Besides its filler, a drone's spray tank has a smaller opening on top. This cap shuts it. Heights are from the top of the neck.

- Neck: 52 mm outside, with a trapezoidal thread of 57 mm outside diameter and 5 mm pitch. Its two turns lie between 5 and 15 mm down.
- A sponge ring, 57 mm outside, 45 inside and 3 mm thick, seals on the neck's top. It is to be squeezed to 2 mm and must stay in the cap.
- The tank's surface is 19 mm below the neck's top. Another cap begins 46 mm from this one's axis.
- Opened and closed by a wet, gloved hand; no tools.
- It meets pesticides and fertiliser solution.
- Yearly need: 600.

Polypropylene withstands the chemicals and moulds well, but the thread is a problem. It overlaps the neck's by 2.1 mm on each side, too deep to pull off a core, and 600 caps a year hardly justify an unscrewing mould. So I mould the cap with a plain bore and cut the thread on a lathe.

The cap is 23 mm high with a 3 mm top, dished to 2.4. Closed on the squeezed ring, its rim stands 1 mm above the tank, and both turns of the neck's thread are engaged. Above the thread the lathe leaves a run-out, 58 mm wide, in which the tool ends its cut. It also keeps the 57 mm sponge ring, because the bore below is only 52.8 mm.

The body is 62 mm across, which leaves 1.9 mm of wall at the run-out. Eighteen ribs bring it to 67 mm and give a wet glove its grip.

CAD program (CadQuery, mm):

```python
"""Small cap."""

import math
import cadquery as cq

NECK_D = 57
CAP_D, CAP_H, RIBS = 67, 23, 18
NECK_PITCH = 5
THREAD_TOP = 5
THREAD_H, THREAD_CREST, THREAD_FLANK, THREAD_PLAY = 2.5, 1.6, 15, 0.2  # trapezoidal; neck and cap overlap by 2.1
CAP_WALL = 3
CAP_DISH = 0.6
CAP_PLAY = 0.4
CAP_RUNOUT = 6.5
CAP_LEAD = 1.5
GASKET_GAP = 2


def thread_turn(play=0):
    """One turn of the neck's thread, rising from z = 0; with play, the groove that runs on it."""
    root_r, crest_r, crest = NECK_D / 2 - THREAD_H - 0.3, NECK_D / 2 + 2 * play, THREAD_CREST / 2 + play / 2
    root = crest + (crest_r - root_r) * math.tan(math.radians(THREAD_FLANK))
    path = cq.Wire.makeHelix(NECK_PITCH, NECK_PITCH, root_r)
    return (
        cq.Workplane("XZ")
        .polyline([(root_r, -root), (crest_r, -crest), (crest_r, crest), (root_r, root)])
        .close()
        .sweep(path, isFrenet=True)
    )


def cap_blank():
    """A ribbed cap, its rim on z = 0."""
    wall_r = NECK_D / 2 + CAP_WALL - 0.5
    ribs = (
        cq.Workplane("XY")
        .polarArray(CAP_D / 2 - 1.8, 0, 360, RIBS)
        .rect(3.6, 4.2)
        .extrude(CAP_H - 2, taper=1)
    )
    return (
        cq.Workplane(obj=cq.Solid.makeCone(wall_r + 0.15, wall_r - 0.15, CAP_H))
        .faces(">Z")
        .edges()
        .fillet(1.5)
        .union(ribs)
        .cut(cq.Workplane("XY", origin=(0, 0, CAP_H)).circle(NECK_D * 0.39).extrude(-CAP_DISH))
    )


def cap_bore():
    """As bored: a lead-in, the thread's crests, and its run-out, which also keeps the gasket."""
    r, groove_r, depth = NECK_D / 2 - THREAD_H + CAP_PLAY, NECK_D / 2 + 2 * THREAD_PLAY + 0.1, CAP_H - CAP_WALL
    return (
        cq.Workplane("XZ")
        .polyline([
            (0, 0),
            (groove_r, 0),
            (r, CAP_LEAD),
            (r, depth - CAP_RUNOUT - CAP_LEAD),
            (groove_r, depth - CAP_RUNOUT),
            (groove_r, depth),
            (0, depth),
        ])
        .close()
        .revolve(360, (0, 0, 0), (0, 1, 0))
    )


depth = CAP_H - CAP_WALL
cap = cap_blank().cut(cap_bore())

turn = thread_turn(THREAD_PLAY).rotate((0, 0, 0), (0, 0, 1), 180)
thread_z = depth - GASKET_GAP + NECK_PITCH / 2 - THREAD_TOP
for k in range(1, math.ceil((depth - THREAD_TOP) / NECK_PITCH) + 2):
    cap = cap.cut(turn.translate((0, 0, thread_z - k * NECK_PITCH)))

result = cap
```
